- Top and front skin of an operator's console in a dusty cutting hall.
- Datum: lower back edge; distances forward, then up.
- Side panels, 462 mm apart, have corners at (0, 0), (0, 637), (170, 637), (285, 124), (460, 57) and (460, 0). A separate floor and a removable back door close the rest.
- Screen face, measured up from its lower edge: touch controller, body 392 × 218 mm centred at 307, M4 screws on 412 × 200, 4.5 kg. Key strip centred at 139: its switches need 400 × 66, M3 screws on 418 × 60.
- Desk face, from the middle and up: 12 mm switches at −120, −80, −40, 0 and 40 (up 80) and at 90 and 140 (up 75); 12 mm lamps at 90 and 140 (up 120).
- The door's upper M5 screws are 180 mm either side of the middle, at height 622.
- 60 a year.

The side panels fix the outline, so one sheet can follow it from the back lip over the top, down the screen and desk faces to the front edge. That leaves no seam on the faces that collect dust. DC01 folds cleanly at 1.5 mm with a 1.5 mm inside radius, welds to the sides and takes powder coating. At 60 a year, laser and press brake need no tooling of their own.

The controller's window is 396 × 222 mm, 2 mm larger all round than its body. The strip's window is 400 × 66 mm. A 24 mm web stays between them, and 31 mm or more at each side, to carry the 4.5 kg screen. The nine desk holes are 12.4 mm.

At the back, the sheet turns down 25 mm. This lip stiffens the top edge and holds two clinch nuts for the door, because 1.5 mm is too thin for an M5 thread.

CAD program (build123d, mm):

```python
"""Console shell, in the machine's coordinates: the middle of the console's lower back edge lies at (-2.5, -140, 833), forward is -y and up is +z."""

import math
from build123d import *

CLEAR = {3: 3.4, 4: 4.5, 5: 5.5, 6: 6.6, 8: 9, 10: 11, 12: 13.5}
EDGE_BREAK = 0.3  # on the open cut edges of pieces too large to tumble, by hand before coating
SHEET = 1.5
CONSOLE_X = (-235, 230)
SHELF_Z = (813, 833)
CONSOLE = [(-140, 1470), (-310, 1470), (-425, 957), (-600, 890), (-600, SHELF_Z[1]), (-140, SHELF_Z[1])]
CONSOLE_MID = sum(CONSOLE_X) / 2
CONSOLE_W = CONSOLE_X[1] - CONSOLE_X[0]
CONSOLE_BACK = CONSOLE[0][0]
LIP = 25
CONSOLE_DOOR_SCREWS = [(CONSOLE_MID + x, z) for x in (-180, 180) for z in (SHELF_Z[1] + 15, CONSOLE[0][1] - 15)]
SCREEN_V = 307
STRIP_V = 139
SCREEN_GRID = (412, 200)
STRIP_GRID = (418, 60)
DESK_CONTROLS = {"Toggle switch": (12, [(-120 + 40 * k, 80) for k in range(5)]), "Lift switch": (12, [(90, 75), (140, 75)]), "Pilot lamp": (12, [(90, 120), (140, 120)])}
RIGHT = (1, 0, 0)
BACK = (0, 1, 0)
CUT = Mode.SUBTRACT
HANGING = (Align.CENTER, Align.CENTER, Align.MAX)


def grid(a, b, at=(0, 0)):
    return [(at[0] + i * a / 2, at[1] + j * b / 2) for i in (-1, 1) for j in (-1, 1)]


def spots(way, level, points):
    """Places on the face that looks toward way at that level; points give the other two coordinates."""
    k = [abs(v) for v in way].index(1)
    return [Plane((*p[:k], level, *p[k:]), x_dir=BACK if k == 0 else RIGHT, z_dir=way).location for p in points]


def about(size, middle=0):
    return middle - size / 2, middle + size / 2


def holes(places, d, depth):
    with Locations(*places):
        Cylinder(d / 2, depth, align=HANGING, mode=CUT)


def outline(points, radii=None):
    """A polygon; radii rounds the corners of those numbers."""
    area = sum(a[0] * b[1] - a[1] * b[0] for a, b in zip(points, points[1:] + points[:1]))
    with BuildSketch() as s:
        Polygon(*(points if area > 0 else points[::-1]), align=None)
        for k, r in (radii or {}).items():
            fillet(s.vertices().sort_by_distance((*points[k], 0))[0], r)
    return s.sketch


def rounded(us, vs, r):
    with BuildSketch() as s:
        with Locations((sum(us) / 2, sum(vs) / 2)):
            RectangleRounded(us[1] - us[0], vs[1] - vs[0], r)
    return s.sketch


def folded(points, t, r):
    """Section of a folded sheet: the metal lies left of the line through the points, with inside radius r."""
    ways = [(Vector(b) - Vector(a)).normalized() for a, b in zip(points, points[1:])]
    other, radii = [], {}
    for k, p in enumerate(points):
        a, b = ways[max(k - 1, 0)], ways[min(k, len(ways) - 1)]
        mitre = (a + b) * (t / (1 + a.dot(b)))
        other.append((p[0] - mitre.Y, p[1] + mitre.X))
        if 0 < k < len(ways):
            radii[k], radii[2 * len(points) - 1 - k] = (r + t, r) if a.cross(b).Z > 0 else (r, r + t)
    return outline(points + other[::-1], radii)


def break_edges(sheet, t, size):
    """Chamfers both sides of the cut rim of a sheet t thick; a size of 0 leaves it as cut."""
    if size:
        rim = [face for face in sheet.faces() if any(math.isclose(e.length, t, abs_tol=0.001) for e in face.edges())]
        chamfer([e for face in rim for e in face.edges() if not math.isclose(e.length, t, abs_tol=0.001)], size)


def along_x(sketch, xs, mode=Mode.ADD):
    """Extrudes a sketch drawn in y and z."""
    extrude(Plane.YZ.offset(xs[0]) * sketch, xs[1] - xs[0], dir=RIGHT, mode=mode)


def slope(low, high):
    """The plane of a console face between two corners of its outline, with y running up it."""
    return Plane((CONSOLE_MID, *low), x_dir=RIGHT, z_dir=(0, low[1] - high[1], high[0] - low[0])).location


SCREEN_FACE, DESK_FACE = slope(CONSOLE[2], CONSOLE[1]), slope(CONSOLE[3], CONSOLE[2])
SCREEN_SCREWS, STRIP_SCREWS = grid(*SCREEN_GRID, (0, SCREEN_V)), grid(*STRIP_GRID, (0, STRIP_V))
CONSOLE_ROOM = about(CONSOLE_W - 2 * SHEET, CONSOLE_MID)


def screen_openings(face, t):
    for window in (rounded(about(396), about(222, SCREEN_V), 3), rounded(about(400), about(66, STRIP_V), 3)):
        extrude(face * window, -t, mode=CUT)
    holes([face * Pos(q) for q in SCREEN_SCREWS], CLEAR[4], t)
    holes([face * Pos(q) for q in STRIP_SCREWS], CLEAR[3], t)


def control_holes(face, controls, t):
    for thread, points in controls.values():
        holes([face * Pos(q) for q in points], thread + 0.4, t)


edge = EDGE_BREAK

with BuildPart() as p:
    along_x(folded([(CONSOLE_BACK, CONSOLE[0][1] - LIP), *CONSOLE[:5]], SHEET, SHEET), CONSOLE_ROOM)
    break_edges(p, SHEET, edge)
    screen_openings(SCREEN_FACE, SHEET)
    control_holes(DESK_FACE, DESK_CONTROLS, SHEET)
    holes(spots(BACK, CONSOLE_BACK, CONSOLE_DOOR_SCREWS[1::2]), 6.4, SHEET)  # M5 clinch nuts

result = p.part
```
